An encoder's code disc and ring magnet must turn with a motor's shaft, true and at a fixed angle to it. Datum: the disc's front face; heights run rearward.
- Shaft stub: 7.99 mm across, ending at 8.5 mm, with a flat 3.5 mm from the axis from 2.5 mm to the end.
- Disc: 30 mm outside, 21 mm hole, 1 mm thick; read at 12.7 mm radius. It should run true within 0.015 mm.
- Ring magnet: 19 mm outside, 12 mm hole, 1 mm thick, in the disc's plane.
- Both have a notch for a 2 mm pin at 10 mm radius, 280° round from the x axis; the flat faces 90°.
- The hub is slid along the stub to set the reading gap, then locked.
- 6000 rpm. 5,000 a year.

Truth of the disc decides how this is made: bore, disc seat and ring seat are turned in one chucking, from 6061-T6 bar.

Between the disc's hole and the ring there is 1 mm. I leave a thin rim there, 20.98 mm outside and 19.1 mm inside, which centres the disc on its outer face and the ring on its inner one. The disc's 0.02 mm of play and the bore's 0.01 mm on the stub let it sit 0.015 mm off centre. At 12.7 mm radius that is about 4 minutes of arc. As it turns, the disc then runs out by twice that, 0.03 mm, where 0.015 mm is allowed: left to its fits, it would miss. So it is glued on with the hub on a 7.99 mm arbor that has the stub's flat, the set screw tight to take up the bore's play the same way, and the disc is trued by its track to a runout of 0.005 mm before the glue sets. The screw draws the hub 0.005 mm off centre, and the disc can shift 0.01 mm each way on the rim to make up for it. That leaves 0.01 mm of runout for any difference between arbor and stub. The ring is glued in too, but needs no truing.

A 2 mm hole through the rim at 10 mm radius takes one pin, which enters both notches. Behind the rim, a flange of 24 mm backs disc and ring.

The body is 15 mm across and reaches to 8.5 mm. An M3 set screw at 5.5 mm bears near the middle of the stub's flat, so it sets the angle and locks the hub wherever the gap is right.

The part in CadQuery (millimetres):

```python
"""Encoder hub. Its rim centres the disc outside and the ring inside; one dowel in the rim clocks both."""

import math
import cadquery as cq

POLES = 6
POLE_PAIR = 2 * 360 / POLES  # 360 electrical degrees
DISC_HOLE_D = 21
DISC_T = 1
RING_D = 19
DOWEL_D = 2
DOWEL_R = 10
DOWEL_ANGLE = 2 * POLE_PAIR + POLE_PAIR / 3
HUB_BORE, HUB_FLANGE_D, HUB_FLANGE_T, HUB_D, HUB_L, SET_SCREW_AT = 8, 24, 1.5, 15, 8.5, 5.5
# The disc's play on its seat is room to true it by its track, to a runout of 0.005, before the glue sets.
DISC_SEAT_D, RING_SEAT_D = DISC_HOLE_D - 0.02, RING_D + 0.1


def polar(r, angle):
    return r * math.cos(math.radians(angle)), r * math.sin(math.radians(angle))


HUB_OUTSIDE = [
    (HUB_D / 2 - 0.3, HUB_L),
    (HUB_D / 2, HUB_L - 0.3),
    (HUB_D / 2, DISC_T + HUB_FLANGE_T),
    (HUB_FLANGE_D / 2, DISC_T + HUB_FLANGE_T),
    (HUB_FLANGE_D / 2, DISC_T),
    (DISC_SEAT_D / 2, DISC_T),
    (DISC_SEAT_D / 2, 0.3),
    (DISC_SEAT_D / 2 - 0.15, 0),
]
HUB_INSIDE = [
    (RING_SEAT_D / 2 + 0.15, 0),
    (RING_SEAT_D / 2, 0.3),
    (RING_SEAT_D / 2, DISC_T),
    (HUB_BORE / 2 + 0.3, DISC_T),
    (HUB_BORE / 2, DISC_T + 0.3),
    (HUB_BORE / 2, HUB_L),
]
DOWEL_AT = polar(DOWEL_R, DOWEL_ANGLE)

hub = cq.Workplane("XZ").polyline(HUB_OUTSIDE + HUB_INSIDE).close().revolve(360, (0, 0, 0), (0, 1, 0))
set_screw = cq.Workplane("XZ", origin=(0, 0, SET_SCREW_AT)).circle(3 / 2).extrude(-HUB_D)
dowel = cq.Workplane("XY").moveTo(*DOWEL_AT).circle(DOWEL_D / 2).extrude(HUB_L)

result = hub.cut(set_screw).cut(dowel)
```
